A pool cleaning robot scrubs with a brush that turns on a hard plastic core. This part is the scrubbing surface of the core's outer 81.5 mm on the right-hand side. Measured from the inner end of that stretch, the core tapers from 64.8 mm across to 63.1 mm at the outer end, where the part goes on. Four evenly spaced ribs run along the core, 1 mm high and narrowing from 3.3 to 1.6 mm wide.

Another part butts against the inner end, and a fixed frame stands 1 mm beyond the outer one. The pool floor lies 50 mm from the axis. If the brush jams, the drive can put 4.6 N m through it. It works in chlorinated water and grit; 20,000 are needed a year.

The surface has to be soft, yet grip a smooth core without glue. I mould it in TPE on a tapered mandrel, with a bore 0.66 mm a side under the core, so it is stretched on by about 2% and slides on from the narrow end.

Stretch alone isn't trusted with the torque. Four grooves fit over the core's ribs: 4.6 N m at 32.5 mm is 140 N, or 35 N a rib. Over 81.5 × 1 mm that is 0.4 MPa, which is mild for TPE.

The fins are 1.6 mm thick and are moulded to 50 mm from the axis. Stretching the skin onto the core carries them out by about 0.6 mm, so they press on the floor by that much and bend. They stand in two rows of 16, staggered by half a pitch. Each leans 28°, so it runs about 20 mm round the rim. That is one pitch, so each row always has a fin on the floor and the brush doesn't thump.

The model, in CadQuery:

```python
"""Right skin. Z runs outward along the brush's axis from the robot's middle; the skin's inner end lies at z = 80."""

from math import radians, tan
import cadquery as cq

FINE_DRAFT = 0.6
BRUSH_R, BRUSH_START, BRUSH_SPLIT, BRUSH_END = 50, 3, 80, 161.5
CORE_R, SKIN_WALL, SKIN_STRETCH, FIN = 33.2, 1.6, 0.66, 1.6  # the skins' bore is 2% under the core
SLANTED_FINS = 16
FIN_SLANT = 28
BRUSH_KEYS, KEY_HEIGHT, KEY_WIDTHS = 4, 1, (5, 1.6)  # they drive the skins


def lean(height, draft):
    return abs(height) * tan(radians(draft))


def section(*points):
    """Half section (radius, z), to revolve about Z."""
    return cq.Workplane("XZ").polyline(points).close()


def core_r(z):
    """The brush core narrows toward its outer end, so that its skins slide on."""
    return CORE_R - lean(z - BRUSH_START, FINE_DRAFT)


def brush_keys(height, play=0.0):
    """Tapered ribs along the core, that high over it."""
    key = (
        cq.Workplane("XY", origin=(0, 0, BRUSH_START))
        .moveTo(core_r(BRUSH_START) + (height - 1) / 2, 0)
        .rect(height + 1, KEY_WIDTHS[0] + play)
        .workplane(offset=BRUSH_END - BRUSH_START)
        .moveTo(core_r(BRUSH_END) + (height - 1) / 2, 0)
        .rect(height + 1, KEY_WIDTHS[1] + play)
        .loft(ruled=True)
    )
    return [key.rotate((0, 0, 0), (0, 0, 1), 360 * k / BRUSH_KEYS) for k in range(BRUSH_KEYS)]


def sleeve(start, end):
    """Section of a brush skin as moulded, before it is stretched over the core."""
    return section((core_r(start) - SKIN_STRETCH, start), (core_r(start) + SKIN_WALL, start), (core_r(end) + SKIN_WALL, end),
                   (core_r(end) - SKIN_STRETCH, end))


hand = -1

start, end = BRUSH_SPLIT, BRUSH_END
row = (end - start) / 2
fin = (
    cq.Workplane("XY")
    .box(BRUSH_R + 1 - (CORE_R - 5), FIN, row * 1.04, centered=(False, True, True))
    .translate((CORE_R - 5, 0, 0))
    .rotate((0, 0, 0), (1, 0, 0), hand * FIN_SLANT)
)

fins = cq.Workplane("XY")
for k in range(2):
    for i in range(SLANTED_FINS):
        angle = (360 * i + 180 * k) / SLANTED_FINS
        fins = fins.union(fin.rotate((0, 0, 0), (0, 0, 1), angle).translate((0, 0, start + row * (k + 0.5))))

fins = fins.intersect(
    section((core_r(start) + 1, start), (BRUSH_R, start), (BRUSH_R, end), (core_r(end) + 1, end))
    .revolve(360, (0, 0, 0), (0, 1, 0))
)
fins = fins.union(sleeve(start, end).revolve(360, (0, 0, 0), (0, 1, 0)))
for key in brush_keys(KEY_HEIGHT - SKIN_STRETCH, 0.4):
    fins = fins.cut(key)

result = fins
```
